On the road, each folded arm of a drone is held by a fork hinged on the next arm. The fork turns on an upright M3 pin between two lugs 36.4 mm apart; a third lug, about 3.3 mm thick, stands midway and reaches up to 7.4 mm from the pin towards the fork, and a spring washer of 0.7 mm fitted height shares the gap. The held arm is a level tube of 30 mm diameter, at the height of the middle lug, with its axis 50 mm from the pin. In use the fork swings about 143° from its parked place to a stop that meets its outer face. It must take and release the tube by hand, and hold an arm of about 1 kg against jolts on farm tracks. 3,000 a year, for outdoor use.

A tube that snaps in and out by hand needs springy jaws, and the long pin needs a stiff root. PA6-GF30 gives both in one flat moulding.

The seat is 30.2 mm, and rounded barbs narrow the mouth to 29.0 mm, so each jaw opens 0.5 mm. For a jaw about 24 mm long and 5 mm deep, the strain is 1.5 × 5 × 0.5 / 24² = 0.7 %, modest for this nylon; the snap force is still to be tried. The jaws run on past the barbs and flare to guide the tube in.

The knuckle is 35.7 mm tall, which leaves the spring washer its 0.7 mm; its friction keeps the fork where it is put. A 5.2 mm slot clears the middle lug, so the pin is held at mid-height too.

The body is 9 mm thick but cored to a 2.5 mm skin with ribs of 1.4 to 1.5 mm, so it cools quickly. The jaws stay solid for their spring, 4 to 5 mm by 9 mm, and take about three times as long as the skin; the first mouldings must be looked over there for sinks and voids. Near the hinge the pockets open on the inner side, so the outer face meets the stop whole.

The model, in CadQuery:

```python
"""Arm clip."""

import math
import cadquery as cq

DRAFT = 1
FINE_DRAFT = 0.6


def slope(angle):
    return math.tan(math.radians(angle))


def both_sides(half):
    """An outline from the half of it that lies on +y."""
    return [*half, *((p[0], -p[1], *p[2:]) for p in reversed(half) if p[1])]


def rectangle(x0, x1, y0, y1, r=0):
    return [(x0, y0, r), (x1, y0, r), (x1, y1, r), (x0, y1, r)]


EAR_IN = 18.2
WAVE_GAP = 0.7  # the fitted height of the spring washer that gives the clip its drag
CLIP_SEAT = 50
CLIP_L = 71
CLIP_T = 9
CLIP_KNUCKLE_D = 10
CLIP_BARB = 0.55
TUBE_D = 30


def outline(corners, inset=0):
    """A closed wire through corners (x, y) or (x, y, radius), moved in by inset."""
    n, points = len(corners), [cq.Vector(c[0], c[1], 0) for c in corners]
    hand = math.copysign(1, sum(points[k - 1].cross(points[k]).z for k in range(n)))
    ways = [(points[(k + 1) % n] - points[k]).normalized() for k in range(n)]
    bends = []
    for k in range(n):
        a, b = ways[k - 1], ways[k]
        sine = a.cross(b).z
        corner = points[k] + (b - a) * (inset * hand / sine)
        radius = corners[k][2] if len(corners[k]) > 2 else 0
        if not radius:
            bends.append((corner,))
            continue
        radius = max(radius - inset * hand * math.copysign(1, sine), 0.5)
        half = math.acos(a.dot(b)) / 2
        run = radius * math.tan(half)
        bends.append((corner - a * run, corner + (b - a).normalized() * (radius / math.cos(half) - radius), corner + b * run))
    edges = []
    for bend, following in zip(bends, bends[1:] + bends[:1]):
        if len(bend) == 3:
            edges.append(cq.Edge.makeThreePointArc(*bend))
        if (bend[-1] - following[0]).Length > 1e-6:
            edges.append(cq.Edge.makeLine(bend[-1], following[0]))
    return cq.Wire.assembleEdges(edges)


def ruled(corners, levels):
    """A solid through one outline at several (height, inset) levels: x across and z up, height along -y."""
    wires = [outline(corners, inset).moved(cq.Location(cq.Plane.named("XZ", (0, -z, 0)))) for z, inset in levels]
    return cq.Workplane(obj=cq.Solid.makeLoft(wires, True))


def prism(corners, z0, z1, draft):
    """An outline extruded from z0 to z1, narrowing by draft on its way."""
    return ruled(corners, [(z0, 0), (z1, abs(z1 - z0) * slope(draft))])


high, face, seat = EAR_IN - WAVE_GAP / 2, CLIP_T / 2, TUBE_D / 2

fork = [(-2, high), (-12, high, 10), (-27, 14.5, 12), (-CLIP_SEAT + 3, seat + 4.9, 18), (-CLIP_SEAT - 12, seat + 2.6, 12), (-CLIP_L, seat + 5.5, 1),
        (-CLIP_L - 0.6, seat + 3, 1), (-CLIP_SEAT - 9, seat - CLIP_BARB, 8), (-CLIP_SEAT, seat - 0.2)]
inset = face * slope(FINE_DRAFT)
clip = ruled(both_sides(fork), [(-face, inset), (0, 0), (face, inset)])  # drafted both ways from a parting line
clip = clip.union(cq.Workplane("XY").circle(CLIP_KNUCKLE_D / 2).extrude(high, both=True))
clip = clip.cut(cq.Workplane("XZ").center(-CLIP_SEAT, 0).circle((TUBE_D + 0.2) / 2).extrude(CLIP_T, both=True))
clip = clip.cut(cq.Workplane("XY").box(13.5, 12, 5.2).translate((-0.75, 0, 0)))  # for the middle lug

for x0, x1, reach in ((-15.5, -9, 15.5), (-23.5, -17, 13.5), (-32.5, -25, 13.2)):  # a lattice of ribs on the outer side
    for k in range(-2, 2):
        clip = clip.cut(prism(rectangle(x0, x1, k * reach / 2 + 0.7, (k + 1) * reach / 2 - 0.7, 0.8), -face, face - 2.5, DRAFT))

for side in (1, -1):
    # cored from the inner side, as the outer meets the stop
    clip = clip.cut(prism(rectangle(-7.5, -4.6, side * 4.5, side * 15.5, 0.8), face + 1, 2.5 - face, DRAFT))
    for a, b in (((-46, 17.1), (-50, 17.1)), ((-53.5, 16.8), (-57, 16.5))):  # shallow grooves carry the lattice's pattern along the jaws
        groove = (
            cq.Workplane("XZ", origin=(0, face, 0))
            .center((a[0] + b[0]) / 2, side * (a[1] + b[1]) / 2)
            .slot2D(math.dist(a, b) + 1.4, 1.4, math.degrees(math.atan2(side * (a[1] - b[1]), a[0] - b[0])))
            .extrude(1.5)
        )
        clip = clip.cut(groove)
    clip = clip.cut(prism([(-34, side * 5.5, 0.6), (-34, side * 14.9, 0.6), (-43, side * 17.3, 0.6), (-37.3, side * 11)], -face, face - 2.5, DRAFT))

# the pivot hole, through both knuckles
clip = clip.cut(cq.Workplane("XY").circle(3.2 / 2).extrude(EAR_IN + 1, both=True))

result = clip
```
